Staff look into a dry cabinet through this pane, which closes the door against gas at up to an estimated 0.6 kPa and lies behind a steel frame with a 329 x 222 mm opening. The frame's flat back is 10.5 mm ahead of the cabinet's front, and between pane and cabinet an 8.5 mm seal is squeezed by 3 mm; the seal's hook, 1 mm thick, grips the pane's edge, measures 431 x 292 mm outside and reaches 5 mm over the pane's front. From the centre of that seal loop, 6 mm sleeves with 12 mm foam washers pass through 198 mm to the left at 87.75 and 112.25 mm above and below, and 177.5 and 191.5 mm to the right at mid-height, in rooms of 15 to 35 °C, with washing in mild detergent; 300 are needed a year.

What remains between frame and squeezed seal is 10.5 - 5.5 = 5 mm, and that is the pane's thickness. It is routed from clear cast acrylic, 429 x 290 mm, so the seal's 1 mm wall fits round it.

The steel frame backs the edge against the seal, so only gas pressure bends it. Across the 222 mm opening, a 1 mm strip sees 0.0006 x 222² / 8 = 3.7 Nmm over 4.2 mm³, or 0.9 MPa. Acrylic can hold about 5 MPa for good.

A rebate 1 mm deep and 6 mm wide runs round the front. The seal's lip lies flush in it, and the pane stays flat on the frame.

Acrylic grows more than steel: over 20 K and the 390 mm between the outer sleeves the difference is about 0.4 mm. The six holes are therefore 7 mm, with 0.5 mm of play all round each sleeve, and the foam washers cover that gap.

The part in FreeCAD (millimetres):

```python
"""Window. It floats on six sleeves, under foam washers."""

import FreeCAD as App
import Part
from FreeCAD import Vector

WINDOW_HOLE = 7
GASKET_W, GASKET_H, GASKET_WALL, GASKET_GRIP = 431, 292, 1, 6
WINDOW_W, WINDOW_H, WINDOW_T = GASKET_W - 2 * GASKET_WALL, GASKET_H - 2 * GASKET_WALL, 5
HINGE_PITCH = 200
HINGE_SCREW_PITCH = 24.5
NUT_X = -198
LATCH_X = 211.5
LATCH_SCREWS = (-34, -20)


def pair(pitch, middle=0):
    return [middle - pitch / 2, middle + pitch / 2]


HINGE_SCREWS = [z for middle in pair(HINGE_PITCH) for z in pair(HINGE_SCREW_PITCH, middle)]
DOOR_SCREWS = [(NUT_X, z) for z in HINGE_SCREWS] + [(LATCH_X + x, 0) for x in LATCH_SCREWS]


def plate(length, width, t, *holes):
    """A flat piece about its middle; each of holes is (diameter, places)."""
    p = Part.makeBox(length, width, t, Vector(-length / 2, -width / 2, 0))
    for d, places in holes:
        for x, y in places:
            p = p.cut(Part.makeCylinder(d / 2, t, Vector(x, y, 0)))
    return p


p = plate(WINDOW_W, WINDOW_H, WINDOW_T, (WINDOW_HOLE, DOOR_SCREWS))

# rebate for the gasket's foot
rebate = plate(WINDOW_W, WINDOW_H, GASKET_WALL).cut(
    plate(WINDOW_W - 2 * GASKET_GRIP, WINDOW_H - 2 * GASKET_GRIP, GASKET_WALL)
)
p = p.cut(rebate.translated(Vector(0, 0, WINDOW_T - GASKET_WALL)))

result = p.removeSplitter()
Part.show(result)
```
